Core between the climber's two 0.5 mm aluminium skins, which lie 3 mm apart. It carries everything, with up to 120 N of suction, and must be light. Five a year.

Millimetres from the rear edge's middle, y forward.
Outline: 340 wide to y 150, 195 at y 395; rear notch 61 x 46.
Drive modules: x ±99 to ±156.5, y 9 to 131; motor slots 18 wide at y 70, in to x ±36.
Motor cup: Ø43.2 at (0, 210); four M3 on radius 25.5, at 45°.
Guard nuts: six M2.5, radius 123 there, from 30°.
Countersunk M3, heads concrete side: x 52, −67; y 119, 166.
M2: x ±95.5, y 27, 39, 51, 89, 101, 113; x ±160, y 29, 55, 70, 85, 111; x ±57, ±79, y 374, 390.
Tapping 2.2: x ±36, y 12, 28.
Fall-line eyes: Ø6, (±26, 384).
Bonding pins: Ø4, (±35.5, 20).

The skins carry the bending, so the core has to hold them apart, carry the shear between them and take the screws' clamping. Even all 120 N across its narrowest section, 19 mm of ribs and rims just behind the castors, make only 120 / (19 x 3.5) = 1.8 MPa, and ABS stands some 20. ABS sheet does that at less than half aluminium's density, and a router cuts lattice and holes without special tooling; a 1 mm cutter leaves room for the nuts' corners. Don't cut it by laser: ABS melts at the edges and gives off hydrogen cyanide.

Ribs 3 mm wide run at a pitch of 52 mm. Two 6 mm diagonal braces cross near the motor and spread the suction. The sheet stays solid for at least 5 mm along the outline and around the drive modules, and also under the castors and around the motor cup. Pads of 16 mm surround the countersunk screws, guard nuts and eyes.

The small screws get 3 mm holes, so that the skins' closer holes locate them. The M2.5 nuts lie in hexagons 5.2 mm across flats, which stop them turning, and the skins shut them in. The M3 countersinks are cut in the core, so the heads end flush with the inner skin.

CAD program (CadQuery, mm):

```python
"""Chassis plate. The lattice core, to which the two skins are bonded with polyurethane."""

import math
import cadquery as cq

NUTS = {1.6: (3.2, 1.3), 2: (4, 1.6), 2.5: (5, 2), 3: (5.5, 2.4), 5: (8, 4.7)}  # across flats, height
CLEAR = {1.6: 1.8, 2: 2.2, 2.2: 2.4, 2.5: 2.7, 3: 3.4}  # clearance holes
SUNK_HEADS = {2.5: 5.6, 3: 6.7}  # ISO 10642
SINKS = {d: head + 0.1 for d, head in SUNK_HEADS.items()}
PLATE_W, PLATE_L, PLATE_T = 340, 395, 4
NOSE_W, PARALLEL_L, CORNER_R = 195, 150, 15
SKIN_T, CORE_PITCH, CORE_RIB, CORE_RIM, CORE_PAD_D, LEAST_BAY = 0.5, 52, 3, 5, 16, 150  # a sandwich; the least bay is an area
CORE_T, CORE_Y = PLATE_T - 2 * SKIN_T, 215  # the lattice is laid out about that y
NUT_TRAP = NUTS[2.5][0] + 0.2
EYE_D, EYES = 6, [(x, PLATE_L - 11) for x in (-26, 26)]  # a fall line is tied through both
NOTCH_W, NOTCH_L, NOTCH_R = 61, 46, 3
WINDOW_IN, WINDOW_OUT, WINDOW_L, WINDOW_R = 99, 156.5, 122, 5
REGISTER_D = 4  # the three layers are bonded on four pins of a fixture, through these holes and the eyes
MOTOR_SLOT_IN, MOTOR_SLOT_W = 36, 18
DRIVE_Y = 70
INNER_SCREWS, INNER_SCREW_AT = (-43, -31, -19, 19, 31, 43), 95.5
OUTER_SCREWS, OUTER_SCREW_AT = (-41, -15, 0, 15, 41), 160
VORTEX_Y = DRIVE_Y + 140  # near the drive modules, so that their tyres get the greater share of the suction
SHROUD_SCREWS = 6
SHROUD_SCREW_R = 123
CUP_D = 43
CUP_FLANGE_D = 58
CUP_SEAT_D = CUP_D + 0.2
CUP_SCREWS = 4
CUP_SCREW_R = 25.5
CASTOR_X = 68
CASTOR_Y = PLATE_L - 13
CASTOR_PLATE = (28, 22)
CASTOR_HOLES = [(x, y) for x in (-11, 11) for y in (-8, 8)]
STANDOFF_W = 10
STANDOFF_L = 40
STANDOFF_X = (NOTCH_W + STANDOFF_W) / 2
FOOT_SCREWS = (12, 28)
FOOT_SCREW_X = 36
PILLARS = [(x, y) for x in (52, -67) for y in (119, 166)]


def ring_of(radius, count, start=0):
    return [(radius * math.cos(a), radius * math.sin(a)) for a in (math.radians(start + 360 * k / count) for k in range(count))]


def about(centre, points):
    return [(centre[0] + x, centre[1] + y) for x, y in points]


HOLDER_HOLES = [(s * x, DRIVE_Y + y) for s in (1, -1) for x, ys in ((INNER_SCREW_AT, INNER_SCREWS), (OUTER_SCREW_AT, OUTER_SCREWS)) for y in ys]
CASTOR_SCREWS = [(s * CASTOR_X + x, CASTOR_Y + y) for s in (1, -1) for x, y in CASTOR_HOLES]
FOOT_HOLES = [(s * FOOT_SCREW_X, y) for s in (1, -1) for y in FOOT_SCREWS]
CUP_HOLES = ring_of(CUP_SCREW_R, CUP_SCREWS, 45)
SHROUD_HOLES = ring_of(SHROUD_SCREW_R, SHROUD_SCREWS, 30)
REGISTERS = [(x, STANDOFF_L / 2) for x in (-STANDOFF_X, STANDOFF_X)]
TRAPS = about((0, VORTEX_Y), SHROUD_HOLES)  # the outer skin is pierced for the guard screws' tips
PLATE_HOLES = {"impeller holder's seat": (CUP_SEAT_D, [(0, VORTEX_Y)]), "impeller holder's screws": (CLEAR[3], about((0, VORTEX_Y), CUP_HOLES)), "fall line": (EYE_D, EYES),
               "bonding pins": (REGISTER_D, REGISTERS)}
CORE_HOLES = {**PLATE_HOLES, "small screws": (CORE_T, HOLDER_HOLES + CASTOR_SCREWS + FOOT_HOLES)}


def chassis_outline():
    side = [(NOTCH_W / 2, NOTCH_L), (NOTCH_W / 2, 0), (PLATE_W / 2, 0), (PLATE_W / 2, PARALLEL_L), (NOSE_W / 2, PLATE_L)]
    points = side + [(-x, y) for x, y in reversed(side)]
    outline = cq.Wire.makePolygon([cq.Vector(x, y, 0) for x, y in points], close=True)
    outline = outline.fillet2D(CORNER_R, [v for v in outline.Vertices() if abs(v.Y) < 1 and abs(v.X) > NOTCH_W])
    outline = outline.fillet2D(NOTCH_R, [v for v in outline.Vertices() if abs(v.Y - NOTCH_L) < 1 or abs(v.Y - PLATE_L) < 1])
    return cq.Workplane(obj=outline).toPending()


def wheel_window(thickness):
    """The opening for the wheels on +x, with the slot in which their motor lies."""
    window = (
        cq.Workplane(origin=((WINDOW_IN + WINDOW_OUT) / 2, DRIVE_Y, 0))
        .rect(WINDOW_OUT - WINDOW_IN, WINDOW_L)
        .extrude(thickness)
        .edges("|Z")
        .fillet(WINDOW_R)
    )
    slot = (
        cq.Workplane(origin=((MOTOR_SLOT_IN + WINDOW_OUT - WINDOW_R) / 2, DRIVE_Y, 0))
        .rect(WINDOW_OUT - WINDOW_R - MOTOR_SLOT_IN, MOTOR_SLOT_W)
        .extrude(thickness)
        .edges("|Z")
        .fillet(NOTCH_R)
    )
    return window.union(slot)


def plate_layer(thickness, holes):
    layer = chassis_outline().extrude(thickness)
    for turn in (0, 180):
        layer = layer.cut(wheel_window(thickness).rotate((0, DRIVE_Y, 0), (0, DRIVE_Y, 1), turn))
    for d, places in holes.values():
        layer = layer.pushPoints(places).circle(d / 2).cutBlind(thickness)
    return layer


def core_bays():
    """The openings between the core's ribs; it stays solid along every edge and round every screw."""
    inside = chassis_outline().offset2D(-CORE_RIM).extrude(CORE_T)
    solid = (
        cq.Workplane()
        .rect(NOTCH_W + 2 * STANDOFF_W, 2 * (DRIVE_Y - CORE_RIM) - MOTOR_SLOT_W)
        .extrude(CORE_T)
    )
    for reach, length in ((INNER_SCREW_AT, WINDOW_L), (MOTOR_SLOT_IN, MOTOR_SLOT_W)):
        solid = (
            solid.pushPoints([(side * PLATE_W / 2, DRIVE_Y) for side in (1, -1)])
            .rect(PLATE_W - 2 * (reach - CORE_RIM), length + 2 * CORE_RIM)
            .extrude(CORE_T)
        )
    solid = (
        solid.pushPoints([(side * CASTOR_X, CASTOR_Y) for side in (1, -1)])
        .rect(*[size + CORE_RIM for size in CASTOR_PLATE])
        .extrude(CORE_T)
        .pushPoints([(0, VORTEX_Y)])
        .circle(CUP_FLANGE_D / 2 + CORE_RIB)
        .extrude(CORE_T)
    )
    for turn in (45, -45):  # braces that spread the suction
        solid = solid.union(
            cq.Workplane(origin=(0, CORE_Y, 0))
            .transformed(rotate=(0, 0, turn))
            .rect(2 * CORE_PITCH * math.sqrt(2), 2 * CORE_RIB)
            .extrude(CORE_T)
        )
    solid = solid.pushPoints(PILLARS + TRAPS + EYES).circle(CORE_PAD_D / 2).extrude(CORE_T)
    bays = (
        cq.Workplane(origin=(0, CORE_Y, 0))
        .rarray(CORE_PITCH, CORE_PITCH, 6, 8)
        .rect(CORE_PITCH - CORE_RIB, CORE_PITCH - CORE_RIB)
        .extrude(CORE_T)
        .edges("|Z")
        .fillet(CORE_RIB)
        .intersect(inside)
        .cut(solid)
    )
    return bays.solids().filter(lambda bay: bay.Volume() > LEAST_BAY * CORE_T)


plate = (
    plate_layer(CORE_T, CORE_HOLES)
    .cut(core_bays())
    .pushPoints(TRAPS)
    .polygon(6, NUT_TRAP / math.cos(math.pi / 6))  # the guard's nuts lie between the skins
    .cutBlind(CORE_T)
    .transformed(offset=(0, 0, -SKIN_T), rotate=(180, 0, 0))  # seen from below, so y is reversed
    .pushPoints([(x, -y) for x, y in PILLARS])
    .cskHole(CLEAR[3], SINKS[3], 90, depth=PLATE_T)  # flush over the impeller
)

result = plate
```
